The encoder chamber at the back of a servo motor needs a removable lid that keeps coolant out, 1,500 a year. Taking the chamber's rear face as datum, the bore is 154 across and 5.5 deep, with a step 160.4 across and 2 deep at its mouth for an O-ring of 2.5 cord. Four M5 threads, 10 deep, lie at radius 89, at 60, 150, 240 and 330 degrees seen from behind. The encoder ends 2.7 inside the face and its wires loop beside it; 40 mm are free behind. The lid bears no load beyond handling and the squeeze of the ring.

The lid has to squeeze a ring evenly and come off for service, so I make it a stiff shallow dish in A356, gravity die cast and turned on the sealing side.

A spigot of 153.92, 5 long, centres it with 0.08 of play and backs the O-ring from inside. The turned face shuts the step, which squeezes the 2.5 cord to 2, or 20%. The rim is just under 165 across and covers the step all round. Four ears carry the 5.5 screw holes outside the ring, so the screws need no seals.

The middle rises to 10 with a roof of 3.5. That leaves 9 between roof and encoder for the wires, and the raised shape is stiffer than a flat plate of the same thickness. Rim and ears are 4 thick.

CAD program (build123d, mm):

```python
"""Rear cover."""

from functools import cache
from math import acos, cos, hypot, radians, sin, tan
from build123d import *

FRAME = 180
CORE_DRAFT = 3
STOCK = 1.5
LEAD_IN = 0.5
SLIP = 0.04
CLEARANCE = {3: 3.4, 4: 4.5, 5: 5.5, 6: 6.6, 8: 9}
COVER_SPIGOT_D = 154
COVER_SPIGOT_L = 5
COVER_D, COVER_T, COVER_H, COVER_WALL, COVER_DOME_D = 165, 4, 10, 3.5, 146
COVER_SCREW_R, COVER_SCREW_ANGLE, COVER_EAR_R = 89, 60, 6


def polar(radius, angle):
    return radius * cos(radians(angle)), radius * sin(radians(angle))


def lean(height, angle=CORE_DRAFT):
    return height * tan(radians(angle))


def ring_of(radius, count, start):
    return [polar(radius, start + k * 360 / count) for k in range(count)]


def rounding(before, corner, after):
    """Start, middle and end of the arc that rounds a corner (x, y, radius)."""
    p = Vector(corner[:2])
    a, b = (Vector(before[:2]) - p).normalized(), (Vector(after[:2]) - p).normalized()
    half, radius = acos(a.dot(b)) / 2, corner[2]
    return p + a * (radius / tan(half)), p + (a + b).normalized() * (radius / sin(half) - radius), p + b * (radius / tan(half))


def outline(corners, plane=Plane.XY):
    """A face through corners (x, y) or, rounded, (x, y, radius)."""
    runs = [rounding(corners[k - 1], c, corners[(k + 1) % len(corners)]) if len(c) > 2 else (Vector(c),) for k, c in enumerate(corners)]
    with BuildSketch(plane) as face:
        with BuildLine():
            for run, following in zip(runs, runs[1:] + runs[:1]):
                if len(run) > 1:
                    ThreePointArc(*run)
                if (run[-1] - following[0]).length > 1e-6:
                    Line(run[-1], following[0])
        make_face()
    return face.sketch


def half_section(corners):
    """The section to revolve about Z, through corners (r, z) or (r, z, radius)."""
    return outline(corners, Plane.XZ)


COVER_SCREWS = ring_of(COVER_SCREW_R, 4, COVER_SCREW_ANGLE)
COVER_SPIGOT = [((COVER_SPIGOT_D - 2 * SLIP) / 2 - LEAD_IN, -COVER_SPIGOT_L), ((COVER_SPIGOT_D - 2 * SLIP) / 2, LEAD_IN - COVER_SPIGOT_L), ((COVER_SPIGOT_D - 2 * SLIP) / 2, 0)]


@cache
def cover_casting():
    # a shallow dish with four ears
    nose, inside, roof = -COVER_SPIGOT_L - STOCK, COVER_DOME_D / 2 - 1, COVER_H - COVER_WALL
    with BuildPart() as casting:
        with BuildSketch(Plane.XY.offset(-STOCK)) as rim:
            Circle(COVER_D / 2)
            with PolarLocations(COVER_SCREW_R - COVER_EAR_R, 4, COVER_SCREW_ANGLE):
                SlotCenterToCenter(2 * COVER_EAR_R, 2 * COVER_EAR_R)
            fillet([v for v in rim.vertices() if abs(hypot(v.X, v.Y) - COVER_D / 2) < 0.01 and abs(v.Y) > 1], 4)
        extrude(amount=COVER_T + STOCK, taper=CORE_DRAFT)
        Hole(COVER_SPIGOT_D / 2)
        revolve(half_section([(0, COVER_H), (COVER_DOME_D / 2 - 2, COVER_H, 5), (COVER_DOME_D / 2 + 2, COVER_T, 3), (COVER_D / 2 - 2, COVER_T), (COVER_D / 2 - 2, -STOCK),
                              (COVER_SPIGOT_D / 2 + STOCK + lean(COVER_SPIGOT_L), -STOCK, 1.5), (COVER_SPIGOT_D / 2 + STOCK, nose), (inside + 1, nose), (inside, 0, 4), (inside - 4, roof, 3), (0, roof)]), Axis.Z)
    return casting.part


with BuildPart() as cover:
    add(cover_casting())
    revolve(half_section([(0, -COVER_SPIGOT_L), *COVER_SPIGOT, (FRAME, 0), (FRAME, -10), (0, -10)]), Axis.Z, mode=Mode.SUBTRACT)
    with Locations(*COVER_SCREWS):
        Hole(CLEARANCE[5] / 2)

result = cover.part
```
